The spray head hangs below a vertical slide. Your part is its front wall, which joins the slide's foot to the rest of the head.

Datum: the middle of the wall's top edge. The foot above is 82 mm wide. Two M5 screws come down through it, 23 mm either side of the middle and 6 mm behind the slide's front, beyond which only low screw heads may project. A bottom plate of the same width lies 91 mm below the datum, with M5 screws coming up at 0 and 28 mm either side, also 6 mm behind the slide's front. Two side plates, 8 mm thick, stand behind the wall, flush with its outer edges. Their front edges have M4 threads 24 and 64 mm below the datum.

Guns, tilt drive and braking together try to swing the head forward or back with 40 N m. Solvent paint gets on it. Build rate: 60 a year.

All the head's load passes through two screws in this wall's top edge, so it has to be thick enough for deep threads. A plain block of 6061 does that, milled in four set-ups and anodised black against paint and thinner.

It is 82 mm wide and 91 mm high, as its neighbours ask, and 12 mm thick. This puts the M5 screws in mid-thickness, 6 mm from the edge about which the head would swing. The 40 N m then become 40 / 0.006 = 6.7 kN, or 3.3 kN a screw, below the preload of about 5.5 kN of a good M5 screw. A thinner wall would shorten that lever. The threads are 11 mm deep, with 3.5 mm of metal in front and behind.

Three M5 threads in the lower edge take the bottom plate. Four 4.5 mm holes, 37 mm either side of the middle, meet the centres of the side plates.

CAD program (OpenSCAD, mm):

```openscad
// Head face. The origin is the middle of its lower edge, at mid-thickness, 91 mm below the brief's datum; z points up and y to the rear.

$fn = 96;

Z_W = 82;
Z_LOW = 1364;
Z_FOOT_T = 25;
SOLE_Z = 1238;
SOLE_T = 10;
FACE_T = 12;
CHEEK_T = 8;
HEAD_LOW = SOLE_Z + SOLE_T;
HEAD_HIGH = Z_LOW - Z_FOOT_T;
CHEEK_X = (Z_W - CHEEK_T) / 2;
SOLE_SCREWS = [-28, 0, 28];
FACE_SCREWS = [-23, 23];
CHEEK_SCREWS_Z = [1275, 1315];
M5_PITCH = 0.8;
M4_CLEAR = 4.5;
SIDES = [-1, 1];
eps = 0.01;

// A hole going up from the origin.
module drill(d, depth) {
    translate([0, 0, -eps])
        cylinder(d = d, h = depth + eps);
}

// Blind tapped hole; the core hole goes three pitches deeper.
module tap(m, pitch, depth) {
    drill(m - pitch, depth + 3 * pitch);
    drill(m, depth);
}

height = HEAD_HIGH - HEAD_LOW;

difference() {
    translate([-Z_W / 2, -FACE_T / 2, 0])
        cube([Z_W, FACE_T, height]);

    for (x = FACE_SCREWS)
        translate([x, 0, height])
            mirror([0, 0, 1])
                tap(5, M5_PITCH, 11);

    for (x = SOLE_SCREWS)
        translate([x, 0, 0])
            tap(5, M5_PITCH, 11);

    for (s = SIDES, z = CHEEK_SCREWS_Z)
        translate([s * CHEEK_X, -FACE_T / 2, z - HEAD_LOW])
            rotate([-90, 0, 0])
                drill(M4_CLEAR, FACE_T + eps);
}
```
